Under a pool cleaner a bar, 306 mm long, rocks through 80 degrees 55 times a minute, and it needs a soft wiping edge that loosens dirt from tile, liner or paint without scratching. The bar's axis lies 52.5 mm above the floor; its T-slot starts 6 mm below the axis and is 5.8 mm wide and 4.2 mm high, with a mouth 3.2 mm wide and 3.8 mm long. Walls 309 mm apart close both ends of the bar, and the water is chlorinated; 12,000 are needed a year.

The edge has to bend at every stroke and stand chlorine, so I press it in silicone. Bristles would need a drilled and tufted holder.

It reaches 58 mm from the bar's axis, 5.5 mm more than the way to the floor, so the tips are bent and wipe for part of each swing instead of just touching. From 22 mm down it is parted into 30 fingers by slots 3 mm wide and 36 mm long. Each finger then gives way on its own over a joint or a stone. They taper from 3 mm thick at the root to 1.8 mm at the tip, which makes the tips the softest part.

The spine is 6.2 mm wide, 0.4 mm more than the slot, so it is held by its squeeze, and its 3.1 mm neck passes the mouth. It is drawn in from the end. At 306 mm it is as long as the bar, and the walls keep it from creeping out, so it needs no screw.

CAD program (build123d, mm):

```python
"""Brush comb. Silicone fingers on a spine that is drawn into the bar's slot. They are 5.5 longer than the way to the floor, and wipe it bent for about half of the time. The origin lies on the bar's axis, at mid-length; y points up and z along the bar."""

from build123d import *

CUT = Mode.SUBTRACT
BRUSH_L = 306
BRUSH_REACH = 58

half = [(3.1, -6), (3.1, -10.2), (1.55, -10.2), (1.55, -20), (0.9, -BRUSH_REACH)]
with BuildPart() as comb:
    with BuildSketch():
        Polygon(*[(-x, y) for x, y in half], *half[::-1], align=None)
    extrude(amount=BRUSH_L / 2, both=True)
    with BuildSketch(Plane.YZ):
        with Locations((-BRUSH_REACH, 0)):
            with GridLocations(0, BRUSH_L / 30, 1, 29):
                Rectangle(2 * (BRUSH_REACH - 22), 3)
    extrude(amount=5, both=True, mode=CUT)

result = comb.part
```
